Crews lock each folding arm of a drone with this hand lever. It turns on a barrel and pushes on a sprung washer, which draws the joint shut.

From the barrel's axis:
- The barrel is 6.94 mm across and 14 mm long. A 4 mm link runs from its middle towards the hub.
- The washer is bronze, 12 mm across, round the link. Its face must stand 8.9 mm from the axis when shut, against 480 N.
- Opening must let the washer back by at least 1.3 mm, to free springs and seat.
- Shut, the lever points away from the hub, along a 25 mm sleeve whose surface is 7 mm to one side. Beside the barrel the sleeve is necked to 20 mm, so its surface there is 9.5 mm away; it starts to widen 3.9 mm beyond the axis and is 25 mm across from 7.9 mm on.
- It must stay shut under rotor vibration, and work with one hand.
- Sea air and grit; 1,200 a year.

The lever ends in a round cam of 7 mm radius, set 2 mm off the barrel's axis. Shut, it rests 15° past dead centre, which puts the washer at 7 + 2 cos 15° = 8.9 mm. There the spring force acts 0.5 mm to the safe side, so 480 N holds the lever shut with 0.25 N m, and vibration can't walk it open. Turned through 120°, it lets the washer back by 2.4 mm.

Spring and friction ask for about 0.75 N m. On a 50 mm lever that is under 20 N at the finger.

I mill it from 7075-T6 plate, 14 mm wide to match the barrel, and anodise it because the cam slides on bronze. The finger is 4 mm thick, and its inner face lies along the sleeve. A 25 mm saw disc cuts the 4.4 mm slot for the link; the slot's end stops the lever at 120°.

The model, in FreeCAD:

```python
"""Latch lever."""

import math
import FreeCAD as App
import Part
from FreeCAD import Vector

UP = Vector(0, 0, 1)
DOWN = Vector(0, 0, -1)
LEAD_IN = 0.3


def polar(r, angle):
    return r * math.cos(math.radians(angle)), r * math.sin(math.radians(angle))


TONGUE_T = 14
LATCH_Y = 19.5
BARREL_D = 7
LINK_D = 4
LINK_SLOT = 4.4
CAM_R, CAM_THROW, CAM_PAST, LEVER_SWING, LEVER_L, SAW_R = 7, 2, 15, 120, 50, 12.5
COLLAR_D = 25


def outline(points, z):
    """The edges of an open polygon; a third number rounds that corner."""
    corners = [Vector(p[0], p[1], z) for p in points]
    edges = []
    last = corners[0]
    for i in range(1, len(points) - 1):
        corner = corners[i]
        if len(points[i]) == 2:
            edges.append(Part.LineSegment(last, corner).toShape())
            last = corner
            continue
        radius = points[i][2]
        to_previous = (corners[i - 1] - corner).normalize()
        to_next = (corners[i + 1] - corner).normalize()
        half = to_previous.getAngle(to_next) / 2
        inward = (to_previous + to_next).normalize()
        start = corner + to_previous * (radius / math.tan(half))
        middle = corner + inward * (radius / math.sin(half) - radius)
        end = corner + to_next * (radius / math.tan(half))
        edges.append(Part.LineSegment(last, start).toShape())
        edges.append(Part.Arc(start, middle, end).toShape())
        last = end
    edges.append(Part.LineSegment(last, corners[-1]).toShape())
    return edges


def saw_cut(swing):
    """How far from a barrel's axis a disc stands whose slot lets the link swing so far."""
    edge = math.radians(swing / 2) + math.asin(LINK_D / BARREL_D)
    return BARREL_D / 2 * math.cos(edge) + math.sqrt(SAW_R ** 2 - (BARREL_D / 2 * math.sin(edge)) ** 2)


LEVER_SAW = polar(saw_cut(LEVER_SWING), 180 - LEVER_SWING / 2)

pad, (x, y) = COLLAR_D / 2 - LATCH_Y, polar(CAM_THROW, 180 - CAM_PAST)
back, crest = pad + 4, Vector(x, y, 0) + Vector(*polar(CAM_R, 170 - LEVER_SWING), 0)
foot = crest.x + (crest.y - back) * math.tan(math.radians(170 - LEVER_SWING))

bottom = -TONGUE_T / 2
edges = outline([
    (crest.x, crest.y),
    (foot, back, 8),
    (LEVER_L - 12, back, 8),
    (LEVER_L - 1, back + 2.5, 1),
    (LEVER_L, back - 0.5, 1),
    (LEVER_L - 12, pad, 3),
    (13, pad),
    (x, y - CAM_R),
], bottom)
cam = Part.Arc(
    Vector(x, y - CAM_R, bottom),
    Vector(x - CAM_R, y, bottom),
    Vector(crest.x, crest.y, bottom),
).toShape()
profile = Part.Face(Part.Wire(edges + [cam]))
lever = profile.extrude(UP * TONGUE_T)

# Bores, seats and sockets have a chamfered mouth.
mouth = Vector(0, 0, TONGUE_T / 2)
lever = lever.cut(Part.makeCylinder(BARREL_D / 2, TONGUE_T, mouth, DOWN))
lever = lever.cut(Part.makeCone(BARREL_D / 2 + LEAD_IN, BARREL_D / 2 - LEAD_IN, 2 * LEAD_IN, mouth, DOWN))

saw = Part.makeCylinder(SAW_R, LINK_SLOT, Vector(*LEVER_SAW, -LINK_SLOT / 2), UP)
result = lever.cut(saw)
Part.show(result)
```
